Touching the top of this toy robot's head makes it react. The part is the blue cap that the child touches.

- The head is two shells, front and rear, which close on a vertical plane across the head. Their opening will follow the cap's outline with 0.1 mm of clearance.
- Heights count from the ledges inside the head on which the cap stands. The head's roof is 1.8 mm thick, with its outside 3 to 6 mm up.
- Room: 60 mm wide, 23 mm ahead of the closing plane, 19 mm behind it, 13 mm high.
- A self-adhesive copper foil, 30 × 12 × 0.1 mm, must lie flat under the top, centred 2 mm ahead of the closing plane, and sense a finger through it.
- A child presses or pulls with 20 N. The cap must not come off.
- 100,000 a year.

The two head shells close round the cap, so its own taper can hold it. The foot is 55 mm wide, and the flanks lean in by 1.5 mm over the first 4.5 mm of height. The opening in the roof is therefore narrower than the foot, and the cap cannot be pulled out upwards. It needs neither screws nor glue.

I mould it in ABS as a cup open at the bottom, with a wall of about 1.8 mm. ABS lets the foil sense through it and takes the metallic blue spray. The paint must stay non-conducting.

Above the roof the sides slope in, in steps, to a flat top 11.5 mm up. Inside, that leaves a flat of about 34 × 16 mm, enough for the foil. A groove 10.3 to 10.7 mm wide and 0.6 mm deep marks the front slope.

The part in CadQuery (millimetres):

```python
"""Crown. z counts from the floor under the robot: the foot stands on the head's ledges at z = 388.5. The head's closing plane is y = 0, and its front is toward -y."""

import math
import cadquery as cq


def both(half):
    """A closed outline from its half (u, v, corner) on the + side; points on the centre line count once."""
    return [*half, *((-p[0], *p[1:]) for p in reversed(half) if p[0])]


def rectangle(u0, u1, v0, v1, r=0):
    return [(u0, v0, r), (u1, v0, r), (u1, v1, r), (u0, v1, r)]


def tan(angle):
    return math.tan(math.radians(angle))


WALL = 1.8
SHUT_DRAFT = 3
CROWN, CROWN_Z = both([(0, -19.8, 100), (26, -19.2, 10.5), (26.9, 0, 40), (26, 15.2, 10.5), (0, 15.8, 100)]), (388.5, 400)


def filleted(points, inset, h):
    """For each corner (u, v, radius) of a convex, counterclockwise outline set in by inset: where its fillet starts, the corner, where the fillet ends, and its centre."""
    spots = [cq.Vector(x, y, h) for x, y, _ in points]
    ways = [(b - a).normalized() for a, b in zip(spots, spots[1:] + spots[:1])]
    corners = []
    for (_, _, radius), spot, u, v in zip(points, spots, ways[-1:] + ways[:-1], ways):
        bend = math.atan2(u.cross(v).z, u.dot(v))
        spot = spot + cq.Vector(-u.y - v.y, u.x + v.x, 0) * (inset / (1 + u.dot(v)))
        r = radius - inset if radius else 0
        back = r * math.tan(bend / 2)
        start = spot - u * back
        corners.append((start, spot, spot + v * back, start + cq.Vector(-u.y, u.x, 0) * r))
    return corners


def outline(corners):
    """Those corners joined into a wire."""
    edges = []
    for (a, spot, b, _), (c, *_) in zip(corners, corners[1:] + corners[:1]):
        if a != b:
            edges.append(cq.Edge.makeTangentArc(a, spot - a, b))
        edges.append(cq.Edge.makeLine(b, c))
    return cq.Wire.assembleEdges(edges)


def polygon(*points):
    return cq.Face.makeFromWires(cq.Wire.makePolygon(points, close=True))


def stepped(points, levels):
    """An outline carried through levels (height, inset), with flat sides and conical corners."""
    rings = [filleted(points, inset, h) for h, inset in levels]
    faces = [cq.Face.makeFromWires(outline(ring)) for ring in (rings[0], rings[-1])]
    for low, high in zip(rings, rings[1:]):
        for (a, _, b, c), (p, _, q, d), (e, *_), (f, *_) in zip(low, high, low[1:] + low[:1], high[1:] + high[:1]):
            faces.append(polygon(b, e, f, q))
            if a != b:
                angle = math.degrees((a - c).getAngle(b - c))
                wedge = cq.Solid.revolve(polygon(a, p, d, c), angle, c, d)
                faces.append(cq.Workplane(obj=wedge).faces("%CONE").val())
    return cq.Workplane(obj=cq.Solid.makeSolid(cq.Shell.makeShell(faces)))


def crown_skin(t):
    foot, top = CROWN_Z
    return stepped(CROWN, [(foot - abs(t), t - 0.6), (top - 7 - t / 4, 0.9 + t), (top - 2.2 - t * 0.6, 4.6 + t * 0.8), (top - 0.7 - t * 0.9, 6.6 + t / 2), (top - t, 9.6 + t / 5)])


recess = stepped(rectangle(-5, 5, -17.2, -14.4), [(392, 0), (401, (401 - 392) * tan(-SHUT_DRAFT))]).cut(crown_skin(0.6))
crown = crown_skin(0).cut(crown_skin(WALL)).cut(recess)

result = crown
```
